This wall closes three sides of the rotator housing and ties its floor to its top flange. The fourth side is a separate round wall, 160 mm in outer radius, whose ends lie at x = 109, y = ±117.

Measure from the slewing axis and the floor's top face. The floor is a disc of 338 mm and needs room for an outside weld bead. The top flange lies at 156 mm. Three bolted covers, each 172 x 102 mm, sit centred 56 mm up: two on faces at y = ±122, one on a face at x = -133. Each has four M8 screws on 144 x 72 mm, and a 20 mm disc with further thread will be welded behind every screw hole. Fitters must reach the hydraulic lines through all three faces.

The wall carries 650 N m of twist and the hanging load, and takes knocks from rubble. Yearly need: 300.

Square corners would lie 180 mm from the axis, outside the 169 mm floor. I cut them off at 45 degrees, which brings the bends within about 162 mm and leaves 7 mm for the bead there. The wall's open ends, at x = 110, y = ±122, now lie farthest out, at 164.3 mm, and leave 4.7 mm: room for a fillet weld of 3 mm throat, whose legs are 4.2 mm, but not for a much larger one. The narrow face still has 176 mm of flat between its bends, so the 172 mm cover lies flat.

One strip of 4.76 mm S355, laser-cut and bent four times by 45 degrees, makes the whole U without corner seams. The inside bend radius is 10 mm, about twice the thickness.

Each face has a 120 x 78 mm window with 15 mm corners. A much wider one would run into the discs behind the screw holes, which clear it by 4.5 mm. The wall alone would give an M8 screw fewer than four turns, so its holes are tapped together with the welded discs, after welding.

CAD program (FreeCAD, mm):

```python
"""Housing wall."""

import math

import FreeCAD as App
import Part
from FreeCAD import Vector

T5 = 4.76
T19 = 19.05
SIDES = (1, -1)
FRAME_TOP = 527
SEAT_T = 11
RING_Z = FRAME_TOP + SEAT_T
RING_H = 28
RING_STEP = 6
BASE_T = T19
REGISTER = 3
BASE_Z = RING_Z + RING_STEP + RING_H - REGISTER
BASE_TOP = BASE_Z + BASE_T
WALL_T = T5
WALL_H = 156
WALL_Y, WALL_X, WALL_END, WALL_CORNER, WALL_BEND_R = 122, -133, 110, 28, 10
COVER_Z = 644
COVER_SCREWS = (144, 72)
WALL_WINDOW = (120, 78, 15)


def corners(size):
    return [(a * size[0] / 2, b * size[1] / 2) for a in SIDES for b in SIDES]


def wall_faces(z):
    """The middles of the front, rear and port openings."""
    up = Vector(0, 0, 1)
    return [
        App.Placement(Vector(0, -WALL_Y, z), App.Rotation(up, 0)),
        App.Placement(Vector(0, WALL_Y, z), App.Rotation(up, 180)),
        App.Placement(Vector(WALL_X, 0, z), App.Rotation(up, -90)),
    ]


def both_halves(half):
    return half + [(x, -y) for x, y in half[::-1]]


def bend(shape, points, radius):
    """Round the upright edges that stand on the points."""
    middles = [Vector(x, y, WALL_H / 2) for x, y in points]
    edges = [e for e in shape.Edges if any(e.CenterOfMass.distanceToPoint(m) < 0.01 for m in middles)]
    return shape.makeFillet(radius, edges)


half = [(WALL_END, WALL_Y), (WALL_X + WALL_CORNER, WALL_Y), (WALL_X, WALL_Y - WALL_CORNER)]
shift = WALL_T * math.tan(math.radians(22.5))  # the corners are bent 45 degrees twice
inner_half = [
    (WALL_END, WALL_Y - WALL_T),
    (WALL_X + WALL_CORNER + shift, WALL_Y - WALL_T),
    (WALL_X + WALL_T, WALL_Y - WALL_CORNER - shift),
]
outer = both_halves(half)
inner = both_halves(inner_half)
faces = wall_faces(COVER_Z - BASE_TOP)

outline = [Vector(x, y, 0) for x, y in outer + inner[::-1]]
wall = Part.Face(Part.makePolygon(outline + outline[:1])).extrude(Vector(0, 0, WALL_H))
wall = bend(wall, outer[1:-1], WALL_BEND_R + WALL_T)
wall = bend(wall, inner[1:-1], WALL_BEND_R)

# Window and screw holes, drawn for the front wall with its outside at y = 0
width, height, radius = WALL_WINDOW
depth = 3 * WALL_T
window = Part.makeBox(width, depth, height, Vector(-width / 2, -WALL_T, -height / 2))
window = window.makeFillet(radius, [e for e in window.Edges if abs(e.Length - depth) < 0.01])
cutters = [window]
for x, z in corners(COVER_SCREWS):
    cutters.append(Part.makeCylinder(4, depth, Vector(x, -WALL_T, z), Vector(0, 1, 0)))  # M8

wall = wall.cut([c.transformed(face.toMatrix()) for face in faces for c in cutters])

result = wall
Part.show(result)
```
